The battery of an underwater drone sits in a round hull, 160 mm across, that slides in from the stern between two decks. One of these parts stands on each side of it. The datum is the hull's axis, midway between the decks, with x forward from the rearmost screw.

- Decks: 54 mm apart, their inner edges 77 mm from the axis.
- M5 screws enter from both decks, 87 mm from the axis, at x = 0, 105, 139 and 190.
- Steer the hull sideways, but leave at least 0.5 mm of play all round: two pins centre its nose at the end of the stroke.
- Load: the hull's 7.3 kg, if the vehicle lies on its side.
- Tie the two decks together.
- Room: x = -15 to 240, and out to 95 mm from the axis.
- Wet, salty and sandy, with no grease.
- 20 a year; one design must serve both sides.

An anodised hull sliding in salt water without grease asks for a plastic that neither swells much nor scratches it, so I choose acetal. It is milled from bar, with the hollow ball-milled along its length.

The hollow has a radius of 81 mm, which gives the hull 1 mm of play and leaves the last alignment to the pins. The back lies 94 mm from the axis, so the wall is 13 mm at its thinnest. The screws sit 7 mm from the back, where their 16 mm threads keep about 4 mm of acetal between them and the hollow.

The full 54 mm height makes the piece a spacer for both decks. At 210 mm long it reaches 10 mm past the end screws. The hull covers only the rear 160 mm or so of that, but even on a single square centimetre its 72 N would make just 0.7 MPa, so strength doesn't decide anything. Top and bottom are alike, so turning the piece over makes the opposite guide.

The part in FreeCAD (millimetres):

```python
"""Hull guide, lying on its back: z runs from the back toward the hull, whose axis is at z = 94, and y from deck to deck.
x runs forward, with the rearmost screw at x = -375."""

import FreeCAD as App
import Part
from FreeCAD import Vector

SIDES = (-1, 1)  # toward one deck and the other
PITCH = {3: 0.5, 4: 0.7, 5: 0.8, 6: 1, 10: 1.5, 16: 1.5, 20: 1.5, 32: 1.5}
TAP_RUNOUT = 3  # tap drill beyond the thread
FRAME_THREAD = 16  # depth of the frame's M5 threads
GAP = 54
GUIDE_X0, GUIDE_X1, GUIDE_Y, GUIDE_BACK, GUIDE_T, GUIDE_PLAY = -385, -175, 87, 94, 18, 1
SADDLE_X = -375
GUSSET_FEET = (-270, -236)
GUIDE_SCREWS = (SADDLE_X, *GUSSET_FEET, -185)
HULL_D = 160
FORE = Vector(1, 0, 0)


def bore(d, depth, mouth, inward):
    return Part.makeCylinder(d / 2, depth, mouth, inward)


def tapped(d, depth, mouth, inward, runout=TAP_RUNOUT):
    thread = bore(d, depth, mouth, inward)
    return thread.fuse(bore(d - PITCH[d], depth + runout, mouth, inward))


guide = Part.makeBox(GUIDE_X1 - GUIDE_X0, GAP, GUIDE_T, Vector(GUIDE_X0, -GAP / 2, 0))
guide = guide.cut(Part.makeCylinder(HULL_D / 2 + GUIDE_PLAY, GUIDE_X1 - GUIDE_X0, Vector(GUIDE_X0, 0, GUIDE_BACK), FORE))
for x in GUIDE_SCREWS:
    for s in SIDES:
        guide = guide.cut(tapped(5, FRAME_THREAD, Vector(x, s * GAP / 2, GUIDE_BACK - GUIDE_Y), Vector(0, -s, 0)))

result = guide.removeSplitter()
Part.show(result)
```
